The fuses of a field rover sit behind a 110 x 76 mm window with 6 mm corners in its flat rear wall, and this cover closes it against mud and showers yet comes off for a blown fuse. Measured from the window's centre, the wall has M4 threads at ±62 mm across and ±31 mm up, where spacers 7 mm across hold the cover 2 mm off the wall round a soft seal; a fan's rain cover begins 79 mm to one side, and the body's underside lies 54 mm below. It carries only the seal's pressure, and 50 are needed a year.

The cover has to press a seal evenly and stay flat between screws 124 mm apart. A plain plate of 2 mm DC01 steel does that, laser-cut and powder-coated, with no bends and no tool to pay for.

It is 138 x 97 mm, so it laps the window by 14 mm at the sides, where the screws and their spacers need the width, and by 10.5 mm above and below. That keeps 10 mm clear of the fan's rain cover and ends 5.5 mm above the body's underside. The corners are rounded to 8 mm. Four 4.5 mm holes give the M4 screws some play, and the spacers stop them from crushing the seal.

The model, in CadQuery:

```python
"""Fuse door."""

import cadquery as cq

SHEET = 2
DOOR_LAP = 14
FUSE_WINDOW = (110, 76)
CLEAR = {3: 3.4, 4: 4.5, 5: 5.5, 6: 6.6}

door = (
    cq.Workplane("XY")
    .rect(FUSE_WINDOW[0] + 2 * DOOR_LAP, FUSE_WINDOW[1] + 1.5 * DOOR_LAP)
    .extrude(SHEET)
    .edges("|Z")
    .fillet(8)
)

DOOR_HOLES = (
    cq.Workplane("XY")
    .rarray(FUSE_WINDOW[0] + DOOR_LAP, FUSE_WINDOW[1] - DOOR_LAP, 2, 2)
    .circle(CLEAR[4] / 2)
    .extrude(SHEET)
)

result = door.cut(DOOR_HOLES)
```
